This cover closes the belt drive in the right cheek of a welding robot's forearm against dust, splashes and weld spatter, and it should stand out as little as it can, since the wrist works between fixtures; 200 a year. Positions are in mm behind and above the wrist axis: the cheek's flat rim is 9.4 wide and its outline wraps R50 at (0, 0), R18 at (355, −44) and (355, 55), R120 at (230, −47) and a hollow R200 at (120, 257), with M4 threads at (353, 68), (184, 61.2), (7, 45.4), (7, −45.2), (184, −51.2) and (353, −56.9). A pulley hub at the wrist axis turns 13 mm proud of the rim, and another pulley at (247, 40) stands 5 mm proud.

The cover only keeps dirt out and fingers off, so it needs a thin shell of flame-retardant ABS. It is large, about 423 by 135 mm, and shallow. At 200 a year, vacuum forming over a simple tool suits that better than an injection mould. The router then trims the edge, and the six Ø4.5 holes are drilled in a jig.

A flat flange follows the cheek's outline. The dome starts 10.5 mm inside the edge, which leaves room for the M4 heads beside it. A formed sheet can't follow a sharp foot, so the foot has a radius of 1.5 mm on the outside and, as the wall stays even, 4.2 mm underneath. The outer radius starts 9.3 mm inside the edge, 0.7 mm clear of the heads, which reach 8.6 mm in. With the dome 9 mm inside the edge it would run 0.8 mm under them. The dome's two rear corners keep a radius of only 6.2 mm at the top. The 5.5 mm radius round the top takes up 5.1 mm of that, where one of 7 mm would need 6.5 mm.

There are up to 178 mm between screws, and a formed sheet that lies dry on the rim isn't flat enough to keep dust and splashes out over that length. So a 2 mm bead of silicone sealant goes round the rim, inside the screws, each time the cover is fitted. It is a neutral-cure grade, which gives off no acid to corrode the pulleys and bearings behind it. The bead needs a day to cure before it meets splashes, and the cover must be cut free with a thin blade to reach the belt.

The dome is 19 mm high with a 2.7 mm wall, so its inside stands 16.3 mm above the rim and clears the wrist pulley's hub by 3.3 mm. Its sides lean 4° to release from the tool. The 5.5 mm radius round the top keeps the sheet from thinning at a sharp corner and gives fixtures no edge to catch.

CAD program (FreeCAD, mm):

```python
"""Right cover. x runs back and y up, with the wrist axis at x = -635, y = 0; z runs outward from the cheek's rim."""

import math
import FreeCAD as App
import Part
from FreeCAD import Vector


def grown(shape, by):
    return [(u, v, r + by) for u, v, r in shape]


def polar(radius, angle, u=0, v=0):
    return u + radius * math.cos(math.radians(angle)), v + radius * math.sin(math.radians(angle))


FOREARM_LONG = 635
CLEAR = {3: 3.4, 4: 4.5, 5: 5.5, 6: 6.6, 8: 9, 10: 11, 12: 13.5}
FORK = [(-FOREARM_LONG, 0, 50), (-280, -44, 18), (-280, 55, 18), (-405, -47, 120), (-515, 257, -200)]
COVER_HIGH, COVER_WALL, COVER_FOOT = 19, 2.7, 1.5  # the last is the outer radius at the dome's foot
COVER_SCREWS = [(-282, 68), (-451, 61.2), (-628, 45.4), (-628, -45.2), (-451, -51.2), (-282, -56.9)]


def string(shape):
    """Where the string meets each circle of an outline: (first point, middle, last point)."""
    normals = [math.degrees(math.atan2(b[1] - a[1], b[0] - a[0]) - math.acos((a[2] - b[2]) / math.dist(a[:2], b[:2])))
               for a, b in zip(shape, shape[1:] + shape[:1])]
    arcs = []
    for (u, v, r), arrives, leaves in zip(shape, normals[-1:] + normals, normals):
        turn = (leaves - arrives) % 360 - 360 * (r < 0)
        arcs.append([polar(r, arrives + turn * k, u, v) for k in (0, 0.5, 1)])
    return arcs


def sketch(shape, height=0):
    """The closed wire of an outline at a height."""
    arcs = [[Vector(u, v, height) for u, v in arc] for arc in string(shape)]
    edges = []
    for (first, middle, last), following in zip(arcs, arcs[1:] + arcs[:1]):
        edges.append(Part.Arc(first, middle, last).toShape())
        edges.append(Part.LineSegment(last, following[0]).toShape())
    return Part.Wire(edges)


def pad(shape, start, end):
    """Extrudes an outline between two heights."""
    return Part.Face(sketch(shape, start)).extrude(Vector(0, 0, end - start))


def drafted(shape, start, end, edge, draft):
    """An extrusion that narrows by its draft toward the end, where its edge is rounded."""
    narrowed = grown(shape, -(end - start) * math.tan(math.radians(draft)))
    part = Part.makeLoft([sketch(shape, start), sketch(narrowed, end)], True, True)
    return part.makeFillet(edge, [e for e in part.Edges if e.CenterOfMass.z > end - 0.01])


def cover_dome(wall):
    """The dome of a forearm cover, outside (0) or inside (its wall)."""
    return drafted(grown(FORK, -10.5 - wall), 0, COVER_HIGH - wall, edge=5.5 - wall, draft=4)


def inner_edges(part, height):
    """The edges round the opening in the flat face at a height."""
    face = next(f for f in part.Faces
                if isinstance(f.Surface, Part.Plane) and abs(f.CenterOfMass.z - height) < 1e-3)
    outer = face.OuterWire
    return [e for w in face.Wires if not w.isSame(outer) for e in w.Edges]


part = pad(FORK, 0, COVER_WALL)  # the flange; a bead of silicone inside the screws seals it to the rim
part = part.fuse(cover_dome(0)).removeSplitter()
part = part.makeFillet(COVER_FOOT, inner_edges(part, COVER_WALL))  # where the dome meets the flange's top
part = part.cut(cover_dome(COVER_WALL))
part = part.makeFillet(COVER_FOOT + COVER_WALL, inner_edges(part, 0))  # underneath, so that the wall stays even
part = part.cut([Part.makeCylinder(CLEAR[4] / 2, COVER_WALL, Vector(u, v, 0)) for u, v in COVER_SCREWS])

result = part
Part.show(result)
```
